The gripper of a sack lifter hangs from the tip of a boom by a spherical eye. This part is the cross pin that carries it.

- Boom tip: a tube 40 mm wide outside with 3 mm walls, and 16 mm reamed holes through both.
- Eye: its ball has a 16 mm bore and is 21 mm wide; loose spacers keep it in the middle.
- Gripper and sack pull down with 706 N.
- The boom tilts through 73° while the gripper stays plumb. That motion belongs in the eye: the pin must not turn in the thin tube walls.
- It goes in from one side and must come out again for service.
- The machine is knocked about, so nothing may work loose.
- 200 a year.

The eye fixes the diameter at 16 mm, and the load is light for it: bending is about 5 N m, or 12 MPa. What matters is that the pin stays put.

Under the head, the first 3 mm is turned to 16.04 mm and pressed into the near wall. That stops the pin from turning, so the ball does the moving and the holes don't wear. The rest of the shank is 15.96 mm and slides through ball, spacers and far wall by hand; only the last few millimetres need a tap.

A 22 mm head, 3 mm thick, rests on one side of the boom. On the other a circlip sits in a groove 40.6 mm from the head, which leaves 0.6 mm over the tube's width for paint and tolerance. With the clip off, the pin drives out. There is no nut to shake loose.

It is turned from C45 bar and zinc-plated.

The part in FreeCAD (millimetres):

```python
"""Tip pin."""

import FreeCAD as App
import Part
from FreeCAD import Vector

RUN_FIT = 0.04  # off a pin in a reamed hole: e8
PRESS_FIT = 0.04
EDGE = 0.5  # lead-in chamfer
BOOM_W = 40
BOOM_WALL = 3
ROD_END_M16 = (16, 21, 15, 38, 28.58, 64, 28, 22, 22, 8)
TIP_PIN_D = ROD_END_M16[0]
SMALL_HEAD_RIM = 3
SMALL_HEAD_H = 3
CIRCLIP_16 = (15.2, 1, 3.7, 2.2, 1.7, 3.4, 3.3)
GROOVE_W, GROOVE_LAND, CLIP_PLAY = 1.1, 2, 0.6
TIP_PIN_L = BOOM_W + CLIP_PLAY


def turned(profile):
    """A body of revolution about z, from (diameter, z) corners."""
    points = [Vector(d / 2, 0, z) for d, z in profile]
    section = Part.Face(Part.makePolygon(points + points[:1]))
    return section.revolve(Vector(0, 0, 0), Vector(0, 0, 1), 360)


def solid(profile):
    """The same, filled to the axis."""
    return turned([(0, profile[0][1]), *profile, (0, profile[-1][1])])


def grooved_end(d, clip, z):
    """The end of a pin beyond z, with its circlip groove."""
    shank, end = d - RUN_FIT, z + GROOVE_W + GROOVE_LAND
    return [(shank, z), (clip[0], z), (clip[0], z + GROOVE_W), (shank, z + GROOVE_W), (shank, end - EDGE), (shank - 2 * EDGE, end)]


def tight_seat(d, over, length):
    """The seat under the head, which is pressed into the tube's near wall, and its lead from the running shank."""
    return [(d + over, 0), (d + over, length - EDGE), (d - RUN_FIT, length)]


def clip_pin_profile(d, clip, length, seat):
    """Held by its head and a circlip; the tight seat keeps it from turning."""
    head = d + 2 * SMALL_HEAD_RIM
    return [(head - 2 * EDGE, -SMALL_HEAD_H), (head, EDGE - SMALL_HEAD_H), (head, 0), *tight_seat(d, PRESS_FIT, seat), *grooved_end(d, clip, length)]


def tip_pin_profile():
    return clip_pin_profile(TIP_PIN_D, CIRCLIP_16, TIP_PIN_L, BOOM_WALL + EDGE)


result = solid(tip_pin_profile())
Part.show(result)
```
